The return conductor of a power module's DC supply runs from the negative busbar to two lands. All sizes in mm from the middle of the cooler face, z up.

- Current: 350 A rms.
- Busbar: contact face z = 40, M8 bolts at (±22.5, -31), nut tops 38.3, pull 100 N upward.
- Cover, fitted from above afterwards: two slots at y = -41.3 to -39.2, within x = ±32; ceiling between them z = 35.5. Its collar hangs to z = 19.5, inside faces x = ±33.4, y = -45.9 and -22.5.
- Positive conductor: plate x = -18 to 20, back to y = 45, under a film whose top is z = 17; stay close to it for low inductance. Its upright is at y = -52; keep 10 of air.
- Lands, z = 5.8: x = -28.5 to -21 from y = -7, widening to -30.5 at y = -10.5, as far as y = -47; and x = -30.5 to -21, y = 2 to 47.
- Wires end at x = -22.6.
- Welded from above; 20,000 a year.

Low inductance wants the two conductors face to face, so this one is a flat plate on the film. It is 38 mm wide and overlaps the positive plate by 36 mm. In 1.5 mm ETP copper that is 57 mm², 6 A/mm². Its top, at z = 18.5, passes 1 mm under the collar.

Four legs drop from the left edge. Their feet point outward, away from the wires, and weld on flats of 4 x 11 mm from x = -25.5 to -29.5. The front feet, at y = -29.5 and -16.5, fit where the land is wide and stay behind the upright.

The upright is 63 mm wide, inside the collar, and leaves 11 mm of air to the positive one. Two 18 mm tabs go through the slots, while the shoulder between them bears under the ceiling against the busbar's pull. The tabs are folded over the nuts once the cover is on, back above the plate. Stamping makes it from one strip; nickel plating protects the contacts.

The model, in CadQuery:

```python
"""Minus terminal."""

import cadquery as cq

BASE_L = 140
BASE_T = 4
WALL = 2.5
GAP = 0.3
DECK_Z, BLOCK_Z = 30, 38
SHELF_Z = DECK_Z - 2 * WALL
CEILING_Z = BLOCK_Z - WALL
BLOCK_W = 72
TILE_T = 1
FOIL_T = 0.4
PATTERN_Z = BASE_T + FOIL_T + TILE_T
CIRCUIT_Z = PATTERN_Z + FOIL_T
CHIP = 9.5
CHIP_X = 17.75
BAR_T, BAR_R, TAB_Z, TAB_L, TAB_HOLE, TAB_PITCH = 1.5, 1.5, 40, 20, 9.5, 22.5
INNER_ROW = 31
LEG_X, LEG_ROOT, FOOT_W, FOOT_L, CORNER_R = CHIP_X + CHIP / 2, BAR_R + 1, 11, 7, 0.8
DC_PLATE_Z = 15
FILM_T = 0.5

tabs, tab_w, end = [(-TAB_PITCH, 0), (TAB_PITCH, 0)], 18, 45
row, plate = -INNER_ROW, DC_PLATE_Z + BAR_T + FILM_T
left, right = LEG_ROOT - LEG_X, 18
feet = (-29.5, -16.5, 17, 37)

outer_r = BAR_R + BAR_T
back, front = row - TAB_L / 2, row + TAB_L / 2
apron_y = back + BAR_T + LEG_ROOT  # up to here the plate has the upright's width

# plate, upright and tabs
metal = (
    cq.Workplane("YZ")
    .moveTo(end, plate)
    .hLineTo(back + outer_r)
    .tangentArcPoint((-outer_r, outer_r))
    .vLineTo(TAB_Z - outer_r)
    .tangentArcPoint((outer_r, outer_r))
    .hLineTo(front)
    .vLineTo(TAB_Z - BAR_T)
    .hLineTo(back + outer_r)
    .tangentArcPoint((-BAR_R, -BAR_R))
    .vLineTo(plate + outer_r)
    .tangentArcPoint((BAR_R, -BAR_R))
    .hLineTo(end)
    .close()
    .extrude(TAB_PITCH + tab_w / 2, both=True)
)

# the shoulders between the tabs bear under the cover
shoulders = (
    cq.Workplane("XY", origin=(0, row, CEILING_Z))
    .rect(2 * TAB_PITCH - tab_w, 2 * TAB_L)
    .extrude(2 * TAB_L)
)
metal = metal.cut(shoulders)

# the plate is narrower than the upright
apron = cq.Workplane("XY", origin=((left + right) / 2, apron_y, 0)).box(
    right - left, BASE_L, SHELF_Z, centered=(True, False, False)
)
beside = (
    cq.Workplane("XY", origin=(0, apron_y, 0))
    .box(BLOCK_W, BASE_L, SHELF_Z, centered=(True, False, False))
    .cut(apron)
)
metal = metal.cut(beside)

# from the plate down a leg and along its foot
leg = (
    cq.Workplane("XZ")
    .moveTo(left, plate + BAR_T)
    .hLineTo(-LEG_X - BAR_T + outer_r)
    .tangentArcPoint((-outer_r, -outer_r))
    .vLineTo(CIRCUIT_Z + outer_r)
    .tangentArcPoint((-BAR_R, -BAR_R))
    .hLineTo(-LEG_X - FOOT_L)
    .vLineTo(CIRCUIT_Z)
    .hLineTo(-LEG_X - outer_r)
    .tangentArcPoint((outer_r, outer_r))
    .vLineTo(plate - BAR_R)
    .tangentArcPoint((BAR_R, BAR_R))
    .hLineTo(left)
    .close()
    .extrude(FOOT_W / 2, both=True)
)
for y in feet:
    metal = metal.union(leg.translate((0, y, 0)))

# corners across the thickness of the sheet
metal = (
    metal.edges()
    .filter(lambda e: abs(e.Length() - BAR_T) < 1e-6)
    .filter(lambda e: not CEILING_Z + GAP < e.Center().z < BLOCK_Z)
    .fillet(CORNER_R)
)

holes = (
    cq.Workplane("XY", origin=(0, row, TAB_Z))
    .pushPoints(tabs)
    .circle(TAB_HOLE / 2)
    .extrude(-2 * BAR_T)
)
result = metal.cut(holes)
```
